- One of two swinging jaws of a robot's gripper, which carries up to 1 kg. This one is driven by the other.
- Datum: its pivot with the jaw shut; x outward, y forward, z = 0 at the top of a fixed post of 9 mm.
- Pivot: an M4 screw in the post, with two ball bearings of 4 x 9 x 4 mm at z 1 to 5 and 6 to 10, and 1 mm shims.
- Driving jaw: gear of module 1.5 with 24 teeth to the circle, 20° involute, at z -1.4 to 10, its pivot 36 mm away at -x. Swing 55°.
- Fixed frame: top at z -2.4; its nearest corner sweeps past 12.8 mm from the pivot.
- Rubber pad: 12 x 36 x 1 mm, centred at y 73, z -10.25. The two pads meet at x -18.
- Round objects up to 60 mm lie behind the tips.
- Loads: 1.15 N m closing at stall; 5 N down at the pad.
- Indoors; 100 a year.

The closing torque passes through the teeth: 1.15 N m / 18 mm = 64 N. On teeth 11.4 mm wide that bends the root with about 11 MPa, which PETG bears. So gear and finger can be one print, made gear side down.

Nine teeth cover 120°, enough for the 55° swing with spare at both ends. Under the gear a round space of 15 mm radius clears the frame's corner.

The pivot bears both loads. The object's weight, 5 N at 73 mm over bearings 5 mm apart, puts 73 N on each. Closing at stall puts about 90 N on the lower one, as pad and teeth push below the middle of the two. Together that makes about 150 N, and a bearing of this size bears about 220 N at rest. Their seats are therefore bored after printing, with a rib between them that keeps them 1 mm apart.

From the gear the finger bows outward and comes back to the pad's plane. That leaves the hollow for round objects, and the thick tip's heel keeps them from sliding out. The finger is 40.5 mm tall and about 7 mm thick at its thinnest, where 15.8 N at the pad gives only about 2 MPa. The tip is rounded, with a flat for the pad.

The part in FreeCAD (millimetres):

```python
"""Right jaw, shut, about its pivot. Here z = 0 lies 16 mm below the top of the post."""

import FreeCAD as App
import Part
from FreeCAD import Vector
from math import acos, cos, pi, radians, sin, tan

PRESS = 0.08
LEAD = 0.5
JAW_BEARING = (4, 9, 4)
SHIM = (4, 6, 1)
JAW_Z, GEAR_Z, GEAR_MODULE, GEAR_TEETH, GEAR_BACKLASH = (-14.5, 26), 14.6, 1.5, 24, 0.25
PEDESTAL_D, PEDESTAL_Z = 9, JAW_Z[1] - 2 * (JAW_BEARING[2] + SHIM[2])
JAW_LINE = [(-17, 66), (-17, 84), (-6, 84), (21, 29), (9, 8), (-3, 16), (11, 33), (-9, 63)]  # shut, x outward from the pivot
JAW_ROOM, JAW_FIRST_TOOTH = (23.5, 15), (135, 127.5)  # left, right
JAW_RIB, JAW_RIB_Z = [(0, 31), (7, 24), (12, 33), (-7, 61)], (3, 12)


def prism(points, a, b):
    wire = Part.makePolygon([Vector(x, y, a) for x, y in points + points[:1]])
    return Part.Face(wire).extrude(Vector(0, 0, b - a))


def rod(d, a, b):
    return Part.makeCylinder(d / 2, abs(b - a), Vector(0, 0, min(a, b)))


def lead_in(d, z, way, size=LEAD):
    """Chamfers the mouth at z of a bore that runs on along way (1 or -1)."""
    radii = (d / 2 + size, d / 2)[::way]
    return Part.makeCone(*radii, size, Vector(0, 0, min(z, z + way * size)))


def seat(shape, d, a, b):
    """A bore with a lead-in at its mouth a."""
    return shape.cut(rod(d, a, b)).cut(lead_in(d, a, 1 if b > a else -1))


def gear_sector(angles, a, b):
    """Involute teeth of 20 degrees at the given angles, on a full root circle."""
    pitch = GEAR_MODULE * GEAR_TEETH / 2
    base, tip, root = pitch * cos(radians(20)), pitch + GEAR_MODULE, pitch - 1.25 * GEAR_MODULE

    def half_tooth(r):
        involute = lambda a: tan(a) - a
        return (pi * GEAR_MODULE - GEAR_BACKLASH) / (4 * pitch) + involute(radians(20)) - involute(acos(base / r))

    radii = [base + (tip - base) * k / 4 for k in range(5)]
    flank = [Vector(r * cos(half_tooth(r)), r * sin(half_tooth(r)), a) for r in radii]
    other = [Vector(p.x, -p.y, a) for p in reversed(flank)]
    curves = []
    for points in (flank, other):
        curve = Part.BSplineCurve()
        curve.interpolate(points)
        curves.append(curve.toShape())
    foot = Part.makePolygon([other[-1], Vector(root - 1, other[-1].y, a), Vector(root - 1, flank[0].y, a), flank[0]])
    top = Part.LineSegment(flank[-1], other[0]).toShape()
    wire = Part.Wire([curves[0], top, curves[1]] + foot.Edges)
    tooth = Part.Face(wire).extrude(Vector(0, 0, b - a))
    teeth = [tooth.rotated(Vector(0, 0, 0), Vector(0, 0, 1), angle) for angle in angles]
    return rod(2 * root, a, b).multiFuse(teeth).removeSplitter()


def jaw_body(side, room, first_tooth):
    """A jaw, shut, about its pivot. side: 1 right, -1 left; room: the radius kept free for the frame."""
    step = 360 / GEAR_TEETH
    body = prism([(side * x, y) for x, y in JAW_LINE], *JAW_Z)
    tip = JAW_LINE[1][1]
    # the outer corner
    body = body.makeFillet(3, [e for e in body.Edges if abs(e.CenterOfMass.x) > JAW_LINE[3][0] - 1])
    # the two edges across the tip
    body = body.makeFillet(6, [e for e in body.Edges if e.CenterOfMass.y > tip - 1 and e.BoundBox.XLength > 1])
    # the edges along both sides of the tip
    body = body.makeFillet(2.2, [e for e in body.Edges if e.BoundBox.YMax > tip - 7
                                 and e.BoundBox.YLength + e.BoundBox.ZLength > 1])
    body = body.fuse(prism([(side * x, y) for x, y in JAW_RIB], *JAW_RIB_Z)).removeSplitter()
    body = body.cut(rod(2 * room, JAW_Z[0], GEAR_Z))
    gear = gear_sector([90 - side * (90 - first_tooth - k * step) for k in range(9)], GEAR_Z, JAW_Z[1])
    return body.fuse(gear).removeSplitter()


(_, outer, wide), low = JAW_BEARING, PEDESTAL_Z + SHIM[2]
jaw = jaw_body(1, JAW_ROOM[1], JAW_FIRST_TOOTH[1])
jaw = jaw.cut(rod(outer - 1.6, GEAR_Z, JAW_Z[1]))
jaw = seat(jaw, PEDESTAL_D + 2, GEAR_Z, low)
jaw = seat(jaw, outer - PRESS / 2, low, low + wide)
jaw = seat(jaw, outer - PRESS / 2, JAW_Z[1], JAW_Z[1] - wide)

result = jaw.removeSplitter()
Part.show(result)
```
